Job: carry a drone's folding arm from the frame to the hinge, and let three 4 mm motor leads pass inside.

All distances run from the tube's inner end, which butts on a lip. A split clamp grips it from 0 to 20 mm, with a 4 mm dowel coming in from above at 9 mm to fix its rotation. A collar, 30.2 mm bore, holds it from 28 to 85 mm. The hinge fitting's 30.2 mm socket covers it from 118 mm to the socket's floor at 160 mm; it is bonded there and secured by two 3.2 mm blind rivets from above, at 130 and 142 mm. A 22 mm bush collar stands 3 mm into the tube's outer end.

At full thrust the rotor lifts with 120 N, 482 mm from the datum. The arm must stay stiff and be cheap to replace in a depot. 1,200 a year, outdoors in spray.

Stock tube does this job, so the piece is sawn and drilled: 30 × 1.5 mm in 6061-T6, 160 mm long, anodised against the spray.

The largest moment is at the collar's outer edge: 120 N × (482 − 85) mm = 48 N m. With a section modulus of 912 mm³ that is 52 MPa, far below the alloy's yield of about 240 MPa. The 27 mm bore leaves ample room for the leads and the bush.

There are three holes, all in the top wall only: 4.1 mm for the dowel at 9 mm, and 3.3 mm for the rivets at 130 and 142 mm. They lie inside the clamp and the socket, which share the load there. Drilling all three in one jig matters more than their size, because their line decides whether the hinge, and with it the rotor, stands upright.

The model, in CadQuery:

```python
"""Inner tube. Origin on the axis at the inner end; z runs out along the arm, and y points up."""

import cadquery as cq

CLAMP_R = 111
CLAMP_L = 22
CLAMP_LIP = 2
DOWEL_D = 4
TUBE_D, TUBE_WALL = 30, 1.5
TUBE_START = CLAMP_R - CLAMP_L / 2 + CLAMP_LIP
KEY_PLAY = 0.1  # of the dowel in its hole
FOLD_R = 276
FLANGE_L = 14
INNER_RIVETS = (-32, -44)
RIVET_HOLE = 3.3

INNER_L = FOLD_R - FLANGE_L - TUBE_START
INNER_HOLES = (
    *[(RIVET_HOLE, FOLD_R + x - TUBE_START) for x in INNER_RIVETS],
    (DOWEL_D + KEY_PLAY, CLAMP_R - TUBE_START),
)

piece = (
    cq.Workplane("XY")
    .circle(TUBE_D / 2)
    .circle(TUBE_D / 2 - TUBE_WALL)
    .extrude(INNER_L)
)
for hole, z in INNER_HOLES:
    # through the upper wall only
    piece = piece.cut(
        cq.Workplane("XZ", origin=(0, TUBE_D, z)).circle(hole / 2).extrude(TUBE_D)
    )

result = piece
```
